- Sliding floor of a 12-tape magazine; 2.4 kg of tapes. Datum: machine middle (x), front face of the rack ears (y), shelf top (z).
- Shelf: lip to x = 104, side wall 218.5; next shelf at z = 84.
- Three trays, 73.5 high in all, 474 long, stand on it: spigots at x = 172 and 200, y = 59 and 519. A 3 mm thread-forming screw comes down through each spigot into the base.
- A front cover screws on at y = 3: x = 129.5 and 191.5, z = 24.5 and 67.5.
- Shelf tabs, 1 thick, 6 long, 5.5 high: catch at x = 112.7, y = 516 to 522; end stop at x = 190, from y = 527.8; mail stop at x = 164.5, y = 13 to 19, holding the magazine 195 out.
- At y = 543: an 18 N spring (x = 208, z = 8.5) and a switch lever (x = 139.5, z = 16).
- A picker frees the catch with 12 N; a finger frees the mail stop.
- 8,000 a year.

The trays leave 84 - 73.5 = 10.5 mm, so the base is 9.5 high with 1 mm of play. It is one moulding in flame-retardant PC-ABS: a 2 mm plate on two runners, a foot beside the shelf's lip and a rib at x = 190, whose thickened end meets the end stop.

Both catches are moulded arms, which saves springs and pins. The latch arm is 3 mm thick, and its head lies 45 mm behind the root. Passing the catch bends it 2.5 mm, a strain of about 0.6 %, low enough for repeated use. A ramp on the head's rear lets it ride over the catch by itself as the magazine is pushed home. The mail arm is 84 mm long and soft enough for a finger from below.

Two tails reach back to y = 543. The spring's tail lies in line with the plate, so 18 N doesn't bend it; the other rises to the switch lever.

The front wall is 3.2 mm thick, with two gussets that reach back 42 mm, because every pull on the cover tries to tip it.

The part in FreeCAD (millimetres):

```python
"""Right magazine base."""

import math

import FreeCAD as App
import Part
from FreeCAD import Vector

T = 1
SIDE = 220.5
INSIDE = SIDE - T
WALL_Y = 4
BULKHEAD_Y = 555
TAB = 6
SKIN = 2.5
DRAFT = 0.55
ROOT = 0.6
DOOR_H = 82
DOOR_X = 160.5
DOOR_Z = 50.5
DOOR_RIB, DOOR_BOSSES = 38, [(x, z) for x in (-31, 31) for z in (-17, 26)]
MOUTH_X = 118
PLATE = 2
MAGAZINE_Y = 289
TRAY_L = 474
SHELF_Z, BASE_H, BASE_WALL, LIP_X = 9, 9.5, 3.2, 103
STACK_BOSSES = [(x, y) for x in (172, 200) for y in (-230, 230)]
STOP_Y, STOP_X, CATCH_Y, OVERTRAVEL = MAGAZINE_Y + TRAY_L / 2 + 1, 190, 522, 0.8
LATCH_X, LATCH_T, LATCH_H, LATCH_ROOT, LATCH_HEAD, LATCH_BARB = 113.5, 3, (6, 9), 477, 505, 2.8
MAIL_X = 165.5
MAIL_T = 3
MAIL_ROOT = 130
MAIL_BARB = 214
EJECTOR_X, EJECTOR_Z = 208, BASE_H - PLATE / 2  # in line with the base's plate
EJECTOR_L = 12
INTERLOCK_X = 139.5
INTERLOCK_Z = 12
TAILS, TAIL_W = [(EJECTOR_X, EJECTOR_Z), (INTERLOCK_X, INTERLOCK_Z)], 10


def polygon(points):
    return Part.Face(Part.makePolygon(points + points[:1]))


def rise(outline, span, draft):
    """Extrudes a counter-clockwise outline on XY from span[0], where its sizes hold, to span[1].

    The draft leaves outer corners sharp and rounds inner ones to cones.
    """
    lift = Vector(0, 0, span[1] - span[0])
    inset = abs(lift.z) * math.tan(math.radians(draft))
    foot = [Vector(x, y, span[0]) for x, y in outline]
    inward = []
    for a, b in zip(foot, foot[1:] + foot[:1]):
        run = (b - a).normalize()
        inward.append(Vector(-run.y, run.x, 0))

    faces, tips = [polygon(foot)], []
    for corner, before, after in zip(foot, inward[-1:] + inward[:-1], inward):
        if before.cross(after).z > 0:
            tip = corner + lift + (before + after) * (inset / (1 + before.dot(after)))
            tips.append((tip, tip, []))
        else:
            first, last = corner + lift + before * inset, corner + lift + after * inset
            middle = corner + lift + (before + after).normalize() * inset
            tips.append((first, last, [Part.Arc(first, middle, last).toShape()]))
            angle = math.degrees(before.getAngle(after))
            faces.append(Part.LineSegment(corner, first).toShape().revolve(corner, Vector(0, 0, -1), angle))

    rim = []
    for i, (first, last, arc) in enumerate(tips):
        j = (i + 1) % len(foot)
        faces.append(polygon([foot[i], foot[j], tips[j][0], last]))
        rim += arc + [Part.LineSegment(last, tips[j][0]).toShape()]
    faces.append(Part.Face(Part.Wire(rim)))
    return Part.makeSolid(Part.makeShell(faces))


def about(middle, size):
    return middle - size / 2, middle + size / 2


def block(xs, ys, zs, draft=0):
    if draft:
        return rise([(xs[0], ys[0]), (xs[1], ys[0]), (xs[1], ys[1]), (xs[0], ys[1])], zs, draft)
    return Part.makeBox(xs[1] - xs[0], ys[1] - ys[0], zs[1] - zs[0], Vector(xs[0], ys[0], zs[0]))


def peg(place, diameter, span, draft=0):
    """A round bar from span[0], where its diameter holds, to span[1]."""
    foot, axis = Vector(place[0], place[1], span[0]), Vector(0, 0, span[1] - span[0])
    height, radius = abs(axis.z), diameter / 2
    if draft:
        return Part.makeCone(radius, radius - height * math.tan(math.radians(draft)), height, foot, axis)
    return Part.makeCylinder(radius, height, foot, axis)


def rounded(body, radius, *middles):
    """Fillets the edges that have their middles at these points."""
    edges = [min(body.Edges, key=lambda e: e.CenterOfMass.distanceToPoint(Vector(*p))) for p in middles]
    return body.makeFillet(radius, edges).removeSplitter()


start, under, toe, skirt = WALL_Y - T, BASE_H - PLATE, LIP_X + T + 0.3, MOUTH_X + PLATE
edge, top, tail = INSIDE - T - 0.6, DOOR_H - 7, BULKHEAD_Y - EJECTOR_L

# front wall
base = block(about(DOOR_X, 2 * DOOR_RIB + 8), (start - 2, start + BASE_WALL), (under, top), DRAFT)
base = base.cut(block((0, SIDE), (0, start), (0, top))).removeSplitter()

# plate, and the foot beside the shelf's lip
profile = [(under, MOUTH_X), (under, edge), (BASE_H, edge), (BASE_H, MOUTH_X + 3), (BASE_H - 0.8, MOUTH_X)]
plate = polygon([Vector(x, start, z) for z, x in profile]).extrude(Vector(0, STOP_Y - start, 0))
base = base.fuse(plate).removeSplitter()
profile = [
    (1, toe), (0, toe + 1), (0, skirt), (under, skirt + 0.2), (under, MOUTH_X), (PLATE, MOUTH_X - 0.2), (PLATE, toe),
]
foot = polygon([Vector(x, start, z) for z, x in profile]).extrude(Vector(0, LATCH_ROOT - start, 0))
base = base.fuse(foot).removeSplitter()
middle = (start + LATCH_ROOT) / 2
base = rounded(base, PLATE / 2, (skirt + 0.2, middle, under), (MOUTH_X - 0.2, middle, PLATE))

# lead-ins
for x, y, s in ((toe, LATCH_ROOT, 1), (edge, STOP_Y, -1)):
    lead_in = polygon([Vector(x, y - 10, 0), Vector(x + 3 * s, y, 0), Vector(x, y, 0)])
    base = base.cut(lead_in.extrude(Vector(0, 0, BASE_H))).removeSplitter()

# stop rib
base = base.fuse(block(about(STOP_X, 2.2), (start, STOP_Y), (under, 0), 1)).removeSplitter()
base = rounded(base, ROOT, *[(x, (start + STOP_Y) / 2, under) for x in about(STOP_X, 2.2)])
base = base.fuse(block(about(STOP_X, 3.6), (STOP_Y - 10, STOP_Y), (under, 0), 1)).removeSplitter()

# gussets
for x in about(DOOR_X, 2 * DOOR_RIB):
    base = base.fuse(block(about(x, 2.4), (start + 1, start + 42), (BASE_H, top), DRAFT)).removeSplitter()
between = about(DOOR_X, 2 * DOOR_RIB - 2.4)
base = rounded(
    base,
    PLATE / 2,
    (DOOR_X, start + BASE_WALL, BASE_H),
    *[(x, start + 22, BASE_H) for x in between],
    *[(x, start + BASE_WALL, (BASE_H + top) / 2) for x in between],
)
profile = [(start + 42, BASE_H), (start + 42, top), (start + SKIN + 2, top)]
slope = polygon([Vector(DOOR_X - DOOR_RIB - 1.5, y, z) for y, z in profile])
base = base.cut(slope.extrude(Vector(2 * DOOR_RIB + 3, 0, 0))).removeSplitter()
for x, z in DOOR_BOSSES:
    place = Vector(DOOR_X + x, start, DOOR_Z - SHELF_Z + z)
    base = base.cut(Part.makeCylinder(3.4 / 2, BASE_WALL, place, Vector(0, 1, 0))).removeSplitter()

# two tails press the ejector spring and the interlock
for x, z in TAILS:
    base = base.fuse(block(about(x, TAIL_W), (STOP_Y, tail), (under, BASE_H))).removeSplitter()
    upright = block(about(x, TAIL_W), (tail - SKIN, tail), (BASE_H, z + TAIL_W / 2), DRAFT)
    base = base.fuse(upright).removeSplitter()
    base = rounded(base, PLATE / 2, (x, tail - SKIN, BASE_H))
upright = block(about(EJECTOR_X, TAIL_W), (tail - SKIN, tail), (under, EJECTOR_Z - TAIL_W / 2), DRAFT)
base = base.fuse(upright).removeSplitter()
base = rounded(base, ROOT, (EJECTOR_X, tail - SKIN, under))

# Seats for a tray's spigots: one pair is round, the other slotted
places = [(x, MAGAZINE_Y + y) for x, y in STACK_BOSSES]
base = base.fuse([peg(p, 8.6, (under, 0), 1) for p in places]).removeSplitter()
base = rounded(base, ROOT, *[(x, y, under) for x, y in places])
for place in places[::2]:
    base = base.cut(peg(place, 6.2, (BASE_H, BASE_H - 1.7))).removeSplitter()
for x, y in places[1::2]:
    slot = block(about(x, 6.2), about(y, 7.8), (BASE_H - 1.7, BASE_H))
    slot = slot.makeFillet(3, [e for e in slot.Edges if e.BoundBox.ZLength > 1])
    base = base.cut(slot).removeSplitter()
for place in places:
    base = base.cut(peg(place, 2.5, (under, 0), DRAFT)).removeSplitter()
    base = base.cut(peg(place, 2.5, (under, BASE_H))).removeSplitter()

# The catch lies in a notch of the latch's head. The rear ramp rides over the catch, the front one past the picker
back, nose, barb, crest = LATCH_X + LATCH_T, LATCH_X - LATCH_BARB, CATCH_Y, CATCH_Y - TAB - OVERTRAVEL - 0.2
base = base.cut(block((MOUTH_X, back + 5), (LATCH_HEAD - 2, STOP_Y), (under, BASE_H))).removeSplitter()
base = base.fuse(block((LATCH_X, back), (LATCH_ROOT - 8, crest - 1), (0, LATCH_H[0]), 1)).removeSplitter()
head = [
    (back, LATCH_HEAD), (back, barb + 10), (back - 1, barb + 10), (nose, barb + 2), (nose, barb), (LATCH_X, barb),
    (LATCH_X, crest), (nose - 0.4, crest), (nose - 0.4, crest - 1), (back - 1, LATCH_HEAD),
]
base = base.fuse(rise(head, (0, LATCH_H[1]), 1)).removeSplitter()

# The mail stop. A finger presses it aside from below, to take the magazine right out
back, nose = MAIL_X + MAIL_T, MAIL_X - LATCH_BARB
base = base.cut(block((nose - 1.5, back + 5), (MAIL_ROOT, MAIL_BARB + 12), (under, BASE_H))).removeSplitter()
mail_stop = [
    (MAIL_X, MAIL_ROOT - 12), (back, MAIL_ROOT - 12), (back, MAIL_BARB + 10), (back - 1.5, MAIL_BARB + 10),
    (nose, MAIL_BARB + 2), (nose, MAIL_BARB), (MAIL_X, MAIL_BARB),
]
base = base.fuse(rise(mail_stop, (under, 1), 1)).removeSplitter()

result = base
Part.show(result)
```
